A 3.3 kg robot vacuum rests its nose on one small swivelling wheel. This is the wheel alone; 60,000 are needed each year.

Datum: the floor under the axle.
- It turns on a fixed steel pin, 3 mm in diameter, 13 mm above the floor.
- The fork's cheeks are 12.7 mm apart at the pin. The fork's roof is 27.5 mm above the floor.
- Load: up to 15 N in normal running, and for a moment the robot's whole weight, 33 N, when it comes down off a sill.
- Speed 0.3 m/s, for about an hour a day.
- The fork swivels under load, so the wheel must turn on the spot without scrubbing.
- Dust, hair and damp floors; nobody will oil it. It must not mark a wooden floor.

With no oil and damp floors, the wheel has to be its own bearing. Acetal runs dry on steel and hardly takes up water. The hub is 12 mm long on the 3 mm pin, so even the full 33 N gives only 33 / (3 × 12) = 0.9 MPa. The bore is 3.2 mm, and the hub has 0.3 of play to each cheek.

The axle's height fixes the diameter at 26 mm. The tread is 11.2 wide but crowned, 1.2 mm lower at its edges. It touches the floor near the middle, so it can swivel on the spot with little scrubbing, and it has no sharp edge to mark wood.

A 2 mm web joins hub and rim, which avoids a thick lump that would sink as it cools. The section is the same on both sides, so the mould parts at the crown and needs no slides.

The model, in FreeCAD:

```python
"""Caster wheel. The origin is the wheel's centre, 13 mm above the floor when fitted; z runs along the axle."""

import FreeCAD as App
import Part
from FreeCAD import Vector

CASTER_D = 26

r = CASTER_D / 2

# Profile of (radius, height), from the lower end of the tread round to the upper end
points = [Vector(x, 0, z) for x, z in (
    (r - 1.2, 5.6), (r - 2.8, 5.6), (r - 3, 1), (3.3, 1), (3.2, 6), (1.6, 6),
    (1.6, -6), (3.2, -6), (3.3, -1), (r - 3, -1), (r - 2.8, -5.6), (r - 1.2, -5.6))]
edges = [Part.LineSegment(a, b).toShape() for a, b in zip(points, points[1:])]
edges.append(Part.Arc(points[-1], Vector(r, 0, 0), points[0]).toShape())
profile = Part.Face(Part.Wire(edges))

result = profile.revolve(Vector(0, 0, 0), Vector(0, 0, 1), 360)
Part.show(result)
```
